Two upright plates hang a tilting grinding head over a rail; design one. Datum: middle of the rail's crown, v towards the track's middle, w up. The head turns 15° each way about a point 50 mm below the datum and must stop there. At each end it has two 22 mm rollers, at radius 230 / 108° and radius 190 / 60° from +v, and a clamp key 21 mm wide at radius 230, whose round ends have their centres at 93° and 101°. Covers keep fingers and grit out of the tracks of rollers and key; their M4 screws sit at radius 254, 88° and 114°, and at radius 166, 52° and 66°. The plate hangs on a 50 mm square box beam, whose outer face is at v = 251 and top at w = 150. M6 screws come from inside the beam: two through the outer face at w = 113 and 137, one through the top at v = 276. M5 screws at v = ±37.5, w = 40 and 70 hold a hinged shoe, whose runner pushes up with 350 N, 185 mm out from the plate. A balance spring's M6 anchor sits at (0, 40), and a grip's M6 screw at (72, 185). Forty a year, outdoors.

The head's axis lies inside the rail, so no shaft can reach it. I guide the rollers in two arc slots about that point instead. They are 22.1 mm wide, so a 22 mm roller turns freely with little play. Both are milled in one set-up, because they only work if they share a centre. The inner slot runs from 45° to 75°, and its ends stop the tilt. The outer one is longer and takes the clamp key as well.

The rest is laser-cut from 15 mm 6061-T6. A hook lies over the beam's top and carries the head's weight. The runner pushes the plate up off the beam, though, and then the screws carry the load. About the hook's inner end, at v = 301, that is 350 N x 0.301 m = 105 N m. Shared out by their distances from it, 37, 25 and 13 mm, the lowest screw gets the most, about 1.8 kN. An M6 bears that easily, but the twist asks more of all three.

The runner twists the plate with 350 N x 0.1925 m = 67 N m. The weakest place is beside the lightening window, where strips about 18 and 22 mm deep remain. If they carried it all in twist they would see about 34 MPa, so 15 mm is ample there. It also gives the edge threads enough metal.

Where the plate meets the beam there is less to spare, as the foot is only 15 mm wide and the screws stand in its middle. An M6 of class 8.8, tightened to 10 N m, clamps with about 9 kN. The runner's lift leaves 7.8 kN of that at the top screw, which holds 7.8 kN x 7.5 mm = 58 N m before the foot tips. The two screws in the outer face are 24 mm apart, and the lift leaves the lower one 7.2 kN. At a friction of 0.15 they add 7.2 kN x 0.15 x 24 mm = 26 N m. That makes 84 N m against 67, so all three must be tightened fully.

The part in CadQuery (millimetres):

```python
"""Sector."""

import math
import cadquery as cq

GAUGE, RAIL_HEAD, RAIL_TOP = 1067, 65, 20
RAIL_Y = -(GAUGE + RAIL_HEAD) / 2  # middle of the rail that is worked
BEAM = 50
BEAM_Y = 290
BEAM_Z = 145
BEAM_OUT = BEAM_Y + BEAM / 2
BEAM_ROWS = (-12, 12)  # screws above and below a beam's middle
SECTOR_T = 15
SECTOR_R = 232
SECTOR_HALF = 42
TILT, TILT_DEPTH = 15, 50
ARC_R = 230
ARC_W = 22.1
ARC_AT = 97
ARC_HALF = 4
FOLLOWERS = ((ARC_R, 108), (190, 60))  # radius and angle: the tilting head rolls on two at each end, one on either side of its load
SLOTS = ((ARC_R, ARC_AT - ARC_HALF - TILT, FOLLOWERS[0][1] + TILT), (FOLLOWERS[1][0], FOLLOWERS[1][1] - TILT, FOLLOWERS[1][1] + TILT))  # radius, from, to
COVER_SCREWS = ((254, 88, 114), (166, 52, 66))
HANDLE_V = 72
HANDLE_W = 185
BALANCE_FOOT = (0, 40)
ANCHOR_D = 6
CHEEK_T, CHEEK_V, LUG_SCREWS = 10, 49, (40, 70)
SOLE_T = 10
SOLE_W = 17
SOLE_TOP = SOLE_W + SOLE_T
LUG_T = 10
LUG_GAP = 1.5
LUG_V = CHEEK_V - CHEEK_T / 2 - LUG_GAP - LUG_T / 2
PITCH = {3: 0.5, 4: 0.7, 5: 0.8, 6: 1, 8: 1.25, 10: 1.5, 12: 1.75, 16: 2}
TAP_DRILL = {3: 2.5, 4: 3.3, 5: 4.2, 6: 5, 8: 6.8, 10: 8.5, 12: 10.2}
CLEAR = {3: 3.4, 4: 4.5, 5: 5.5, 6: 6.6, 8: 9, 12: 12.5}
SIDES = (-1, 1)


def polar(radius, angle):
    return radius * math.cos(math.radians(angle)), radius * math.sin(math.radians(angle))


def on_arc(radius, angle):
    """The point (v, w) at that radius and angle about the tilt's axis."""
    v, w = polar(radius, angle)
    return v, w - TILT_DEPTH


def tap(d, depth):
    """Blind threads, with the tap drill three pitches deeper."""
    drill = TAP_DRILL[d]
    bottom = depth + 3 * PITCH[d]
    return (
        cq.Workplane("XY")
        .polyline([(0, 0), (d / 2, 0), (d / 2, -depth), (drill / 2, -depth), (drill / 2, -bottom), (0, -bottom - 0.3 * drill)])
        .close()
        .revolve(360, (0, 0, 0), (0, 1, 0))
    )


SECTOR_BEAM_V, SECTOR_BEAM_W = -BEAM_OUT - RAIL_Y, BEAM_Z - RAIL_TOP
COVER_HOLES = [[on_arc(radius, angle) for angle in angles] for radius, *angles in COVER_SCREWS]


def plate():
    """The workplane on the sector's lower face."""
    return cq.Workplane("XY", origin=(0, 0, -SECTOR_T / 2))


def tilt_slot(width, radius, first, last):
    far, near, middle = radius + width / 2, radius - width / 2, (first + last) / 2
    return (
        plate()
        .moveTo(*on_arc(far, first))
        .threePointArc(on_arc(far, middle), on_arc(far, last))
        .tangentArcPoint(on_arc(near, last), relative=False)
        .threePointArc(on_arc(near, middle), on_arc(near, first))
        .tangentArcPoint(on_arc(far, first), relative=False)
        .close()
        .extrude(SECTOR_T)
    )


v, w = SECTOR_BEAM_V, SECTOR_BEAM_W
inner, outer, toe = polar(SECTOR_R, 90 - SECTOR_HALF), polar(SECTOR_R, 90 + SECTOR_HALF), (-CHEEK_V - CHEEK_T / 2, SOLE_TOP)

sector = (
    plate()
    .moveTo(*toe)
    .lineTo(60, SOLE_TOP)
    .lineTo(v, w - BEAM / 2)
    .lineTo(v, w + BEAM / 2)
    .lineTo(v + BEAM, w + BEAM / 2)
    .lineTo(v + BEAM, inner[1])
    .lineTo(*inner)
    .threePointArc((0, SECTOR_R), outer)
    .threePointArc((-122, 90), toe)
    .close()
    .extrude(SECTOR_T)
)
sector = sector.edges(
    cq.selectors.NearestToPointSelector((*outer, 0)) + cq.selectors.NearestToPointSelector((v + BEAM, inner[1], 0))
).fillet(10)

# Both are arcs about the tilt's axis. The outer one takes the key and a roller; the ends of the inner one stop the tilt.
for slot in SLOTS:
    sector = sector.cut(tilt_slot(ARC_W, *slot))

window = (
    plate()
    .polyline([(170, 88), (222, 108), (222, 150), (124, 150)])
    .close()
    .extrude(SECTOR_T)
    .edges("|Z")
    .fillet(10)
)
sector = sector.cut(window)

for points, d in (
    ([(side * LUG_V, row) for side in SIDES for row in LUG_SCREWS], 5),
    (COVER_HOLES[0] + COVER_HOLES[1], 4),
    ([BALANCE_FOOT], ANCHOR_D),
    ([(HANDLE_V, HANDLE_W)], CLEAR[6]),
):
    sector = sector.cut(plate().pushPoints(points).circle(d / 2).extrude(SECTOR_T))

foot_tap = tap(6, 15).rotate((0, 0, 0), (0, 0, 1), -90)
for row in BEAM_ROWS:
    sector = sector.cut(foot_tap.translate((v, w + row, 0)))
hook_tap = tap(6, 14.5).rotate((0, 0, 0), (0, 0, 1), 180)
sector = sector.cut(hook_tap.translate((v + BEAM / 2, w + BEAM / 2, 0)))

result = sector
```
